This is the first member of a reading lamp's two-part arm, between the wall swivel and the elbow.

- The two joint axes are upright, parallel and 222 mm apart.
- It ends in a 10.1 mm round socket in each joint body. The flat seats are 4.5 mm from the wall axis and 6.5 mm from the elbow axis.
- Both joint bodies are steel, and the connection must be permanent and rigid.
- Worst load: 25 N downward at the lamp socket, 390 mm from the wall axis with the arm straight. It must not yield.
- Mains leads in a 4.3 mm sleeve are drawn through it and turn a corner at each end, so no edge may cut them.
- Dry room, fully visible, handled daily.
- Yearly need: 30,000.

The leads need a hollow member and the sockets suit a round one, so this is plain tube, 10 mm outside with a 1.5 mm wall. The outside leaves 0.1 mm in the sockets for silver braze.

The greatest moment is at the wall seat: 25 N × 385.5 mm = 9.6 N m. The section modulus is 74.6 mm³, which gives 129 MPa. S355 yields at about 355 MPa, so there is margin for the heat of brazing and for rough handling. A 1 mm wall would raise the stress to about 166 MPa and save little.

The bore is 7 mm, which lets the 4.3 mm sleeve through easily. Both inner edges are rounded to 0.5 mm, since the leads are pulled over them.

The length follows from the seats: 222 − 4.5 − 6.5 = 211 mm. Sawing and facing the ends square is all the other shaping it needs; the flat seats then set the distance between the axes.

The model, in CadQuery:

```python
"""Inner link."""

import cadquery as cq

INNER_L = 222
TUBE_D = 10
TUBE_WALL = 1.5
TUBE_BORE, SEAT_X, DEEP_SEAT_X = TUBE_D - 2 * TUBE_WALL, 6.5, 4.5  # the seats, from the elbow axis and from the wall axis
MOUTH_R = 0.5
length = INNER_L

tube = (
    cq.Workplane("YZ")
    .workplane(offset=DEEP_SEAT_X)
    .circle(TUBE_D / 2)
    .circle(TUBE_BORE / 2)
    .extrude(length - DEEP_SEAT_X - SEAT_X)
    .edges("%CIRCLE")
    .edges(cq.selectors.RadiusNthSelector(0))
    .fillet(MOUTH_R)
)

result = tube
```
